A timer relay has its magnet at the rear and two live circuit boards in front. This piece separates them and holds the boards.

x runs forwards from the front face of the magnet's upright; z from the case's underside; y from the middle.

- Upright: 11 wide, 1.5 thick, with 1.5 holes at y ±3, z = 14. Fit the piece by a push, without tools.
- Return spring: 3.2 in diameter at x = 3, y = 0. Leads loop out to x = 5.7.
- Case: 18.4 x 24.4 inside at x = 7, centred at z = 13.5.
- Main board: lies flat from x = 7.7, between z = 21.6 and 22.6.
- Front board: upright, 1 thick, rear face at x = 25, with a 1.8 hole at y = 2.1, z = 8.4.
- Potentiometer: 9.8 square, centred at z = 14.5, rear face at x = 20.5; it is pushed backwards at assembly.
- Four wires pass forwards near y ±7 to ±8, z = 3.5 to 5.6.

100,000 a year.

The piece insulates, snaps and is staked, so I mould it in PA6 V0: tough enough for clips, and easily formed by heat.

A wall 1.2 thick and 18.1 x 24.1 fills the case's section. Two ribs hold it 6.5 from the upright, clear of spring and leads. Pilots of 1.45 on their ends enter the upright's holes.

Two clips reach 8.15 to their barbs, which hook 0.5 behind the upright. With a 1.2 root they strain by 1.5 x 1.2 x 0.5 / 8.15² = 1.4% as they pass it. Openings in the wall let the mould's core form their barbs, so no slides are needed.

In front, two ribs form a 1.2 groove for the main board. A post carries the front board on a 1.6 peg, whose end is staked to a 2.6 head. A further rib ends 0.1 behind the potentiometer and backs it when it is pushed. Notches at both edges pass the wires.

CAD program (CadQuery, mm):

```python
"""Support. The insulating wall between relay and boards.

Here x = 0 is the wall's rear face, 6.5 in front of the upright's front face. PIVOT_X (that front face), SUPPORT_X,
MAIN_X and FRONT_X count from the case's rear rim, 26 behind the upright's front face.
"""

import cadquery as cq

HEIGHT = 27
MID = HEIGHT / 2
DRAFT = 0.5
PLAY = 0.1
LATCH_PLAY = 0.15
DIAL_Z = 14.5
RIB = 1
IRON = 1.5
IRON_W = 11
PILOTS, PILOT_D = [(-3, 14), (3, 14)], 1.5  # locate the support on the upright
PIVOT_X = 26
SUPPORT_X, SUPPORT_T, CLIP_Z, CLIP_H, BARB = 32.5, 1.2, 9, 3, 0.5
CLIP_X = PIVOT_X - IRON - LATCH_PLAY - SUPPORT_X
BOARD_T, BOARD_W, BOARD_H, MAIN_Z, FRONT_X = 1, 17.7, 23.7, 22.6, 51
MAIN_X = SUPPORT_X + SUPPORT_T
MAIN_L = FRONT_X - MAIN_X
PEG_Y = 2.1
PEG_Z = 8.4
PEG_D = 1.6
POT_W = 9.8
POT_H = 4.5


def across(x, y=0, z=0):
    """The plane square to the length; its sketch coordinates are y and z."""
    return cq.Workplane("YZ", origin=(x, y, z))


staked = True

support = (
    across(0, 0, MID)
    .rect(BOARD_W + 0.4, BOARD_H + 0.4)
    .extrude(SUPPORT_T)
    .edges("|X")
    .fillet(0.8)
)
windows = (  # under the barbs
    across(0, 0, CLIP_Z)
    .rarray(IRON_W - 1.2, 1, 2, 1)
    .rect(1.2, CLIP_H)
    .extrude(SUPPORT_T)
)
notches = (  # for the links
    across(0, 0, 4.5)
    .rarray(BOARD_W, 1, 2, 1)
    .rect(7, 3.8)
    .extrude(SUPPORT_T)
    .edges("|X")
    .fillet(1)
)
support = support.cut(windows).cut(notches)

# Two clips hook round the yoke's upright and keep it on two ribs with pilots
y = IRON_W / 2
clip = (
    cq.Workplane("XY", origin=(0, 0, CLIP_Z))
    .polyline([
        (0, y), (0, y + 1.2), (CLIP_X - 1.2, y + 0.9), (CLIP_X - 1.2, y + 0.2),
        (CLIP_X, y - BARB), (CLIP_X, y + PLAY),
    ])
    .close()
    .extrude(CLIP_H / 2, both=True)
)
support = support.union(clip).union(clip.mirror("XZ"))

ribs = (
    across(0)
    .pushPoints([(py, pz - 8.5 / 2) for py, pz in PILOTS])
    .rect(RIB, 8.5)
    .extrude(PIVOT_X - SUPPORT_X, taper=DRAFT)
)
bosses = (
    across(0)
    .pushPoints(PILOTS)
    .circle(1.1)
    .extrude(PIVOT_X - SUPPORT_X, taper=DRAFT)
)
pilots = (
    across(PIVOT_X - SUPPORT_X)
    .pushPoints(PILOTS)
    .circle((PILOT_D - PLAY / 2) / 2)
    .extrude(PLAY - IRON, taper=4 * DRAFT)
)
support = support.union(ribs).union(bosses).union(pilots)

# Groove for the main board, a rib that backs the potentiometer, post and peg for the front board
groove = (
    across(SUPPORT_T, 0, MAIN_Z - BOARD_T / 2)
    .rarray(1, BOARD_T + 2 * PLAY + RIB, 1, 2)
    .rect(3.6, RIB)
    .extrude(1.6)
)
pot_rib = (
    across(SUPPORT_T, PEG_Y, DIAL_Z - POT_W / 2)
    .rect(SUPPORT_T, 3.4)
    .extrude(MAIN_L - POT_H - PLAY, taper=DRAFT)
)
post = (
    across(SUPPORT_T, PEG_Y, PEG_Z)
    .rect(3.4, PEG_D + 0.4)
    .extrude(MAIN_L, taper=DRAFT)
)
peg = across(SUPPORT_T + MAIN_L, PEG_Y, PEG_Z).circle(PEG_D / 2).extrude(BOARD_T)
head_r, head_h = (1.3, 0.7) if staked else (PEG_D / 2, 1.85)
head = across(SUPPORT_T + MAIN_L + BOARD_T, PEG_Y, PEG_Z).circle(head_r).extrude(head_h)

result = support.union(groove).union(pot_rib).union(post).union(peg).union(head)
```
